The lower leg of a gait-trainer patient is pushed and held through a padded cuff that is whole in front and opens behind. A soft liner is needed between that cuff and the shin.

- The cuff is 165 mm tall. Its inside is 134 mm wide, with front corners of 32.5 mm radius.
- A metal clamping plate, 62 x 50 x 5 mm, stands on the cuff's front inner face.
- The knee drive can press the cuff's front back against the shin with up to 530 N.
- Skin or thin trousers touch it, and different patients use it each day, so it must come out for cleaning.
- It should suit either leg. 200 a year.

Bare shin on a cuff with a metal plate in it would hurt, so the liner has to spread the force and bury the plate. I use 14 mm of cloth-faced foam bent into a U. Its sides lie against the cuff's 134 mm, and its front stands 5 mm off, level with the plate's face. Inside, 106 mm remains for the leg. But the front bears on nothing except the plate, with a 5 mm gap all round it, so the 530 N comes in over 62 x 50 mm, at about 171 kPa. Foam alone would cover the plate but not spread its force, and the shin would feel it. So the flat of the front has a stiff sheet at the back, under the cloth: 3 mm aluminium 6061-T6, 68 x 160 mm with corners of 10 mm radius. Its seat leaves 11 mm of foam, so that the pad stays 14 mm thick. That brings the 530 N down to about 49 kPa where the shin bears on all of it, and the foam must be firm enough not to go flat at that.

The plate sits 8 mm below the pad's middle, so the sheet reaches up to 63 mm past it. Under an even 49 kPa that end bends back by about 1.4 mm, at some 64 MPa, where the alloy yields at 240 MPa or more. A 2 mm sheet would hold too, but its end would bend back by about 4.6 mm, and the load would crowd to the middle again.

The pad is 190 mm tall, 25 mm more than the cuff, so the cuff's top and bottom edges don't reach the shin. The free corners are rounded to 11 mm.

It is cut flat and set to its curve over a form, so it keeps its shape when taken out. Then the sheet is glued into its seat, and the back's cloth over both. Hook tape holds it. Being symmetric top to bottom, it fits both legs.

The model, in build123d, is the foam with the seat in its back. The sheet is a flat blank of the seat's size, and a piece of its own:

```python
"""Shin pad."""

import math
from build123d import *

SHIN_FACE = 100
SHIN_PLATE = (62, 50, 5)
SHIN_SHEET = (68, 160, 3, 10)  # width, height, thickness and corner radius; it spreads the plate's force


def beside(path, gap):
    """A path that runs parallel to another, gap to its left."""
    points = [Vector(*p[:2]) for p in path]
    ways = [(b - a).normalized() for a, b in zip(points, points[1:])]
    out = []
    for k, (p, corner) in enumerate(zip(points, path)):
        a, b = ways[max(k - 1, 0)], ways[min(k, len(ways) - 1)]
        q = p + Vector(-a.Y - b.Y, a.X + b.X) * (gap / (1 + a.dot(b)))
        out.append((q.X, q.Y, *(r - math.copysign(1, a.cross(b).Z) * gap for r in corner[2:])))
    return out


PADDING = 5
CALF_Y = SHIN_FACE - PADDING / 2
SHIN_PAD = (beside([(26, 45), *[(x, CALF_Y - SHIN_PLATE[2], 35) for x in (26, 165)], (165, 45)], -(PADDING + 14) / 2), 14, 190, 15)


def runs(path, closed=False):
    """The straights (start, end) and arcs (start, middle, end) of a path whose corners (x, y, radius) are rounded."""
    points, spans = [Vector(*p[:2]) for p in path], []
    for k, (p, corner) in enumerate(zip(points, path)):
        if len(corner) < 3:
            spans.append((p,))
            continue
        a, b = (points[k - 1] - p).normalized(), (points[(k + 1) % len(points)] - p).normalized()
        half, r = math.acos(a.dot(b)) / 2, corner[2]
        spans.append((p + a * (r / math.tan(half)), p + (a + b).normalized() * (r / math.sin(half) - r), p + b * (r / math.tan(half))))
    out = []
    for span, after in zip(spans, spans[1:] + spans[:closed]):
        out += [span] * (len(span) == 3) + [(span[-1], after[0])]
    return out


def outline(path, plane=Plane.XY):
    """A closed sketch through corners (x, y) or (x, y, radius)."""
    with BuildSketch(plane) as sketch:
        with BuildLine():
            for run in runs(path, closed=True):
                ThreePointArc(*run) if len(run) == 3 else Line(*run)
        make_face()
    return sketch.sketch


def end_radii(path, r):
    """The corner radii that the two straight ends of a band have room for."""
    spans = runs(path)
    return [min(r, math.floor((span[1] - span[0]).length - 1)) for span in (spans[0], spans[-1])]


def band(path, t, width, r):
    """A strip of one thickness, bent along a path; it is symmetric about z = 0, so that it serves both sides."""
    with BuildPart() as strip:
        extrude(outline(beside(path, t / 2) + beside(path, -t / 2)[::-1]), width / 2, both=True)
        for end, radius in zip((path[0], path[-1]), end_radii(path, r)):
            if radius > 1:
                fillet([e for e in strip.edges() if abs(abs(e.center().Z) - width / 2) < 0.01 and math.dist(tuple(e.center())[:2], end) < 0.01], radius)
    return strip.part


def make_shin_pad():
    """The foam, with a seat for the stiff sheet in the flat of its back."""
    w, h, t, r = SHIN_SHEET
    middle, back = (SHIN_PAD[0][0][0] + SHIN_PAD[0][-1][0]) / 2, SHIN_FACE - PADDING - SHIN_PLATE[2]
    with BuildPart() as pad:
        add(band(*SHIN_PAD))
        with BuildSketch(Plane((middle, back, 0), x_dir=(1, 0, 0), z_dir=(0, -1, 0))):
            RectangleRounded(w, h, r)
        extrude(amount=t, mode=Mode.SUBTRACT)
    return pad.part


result = make_shin_pad()
```
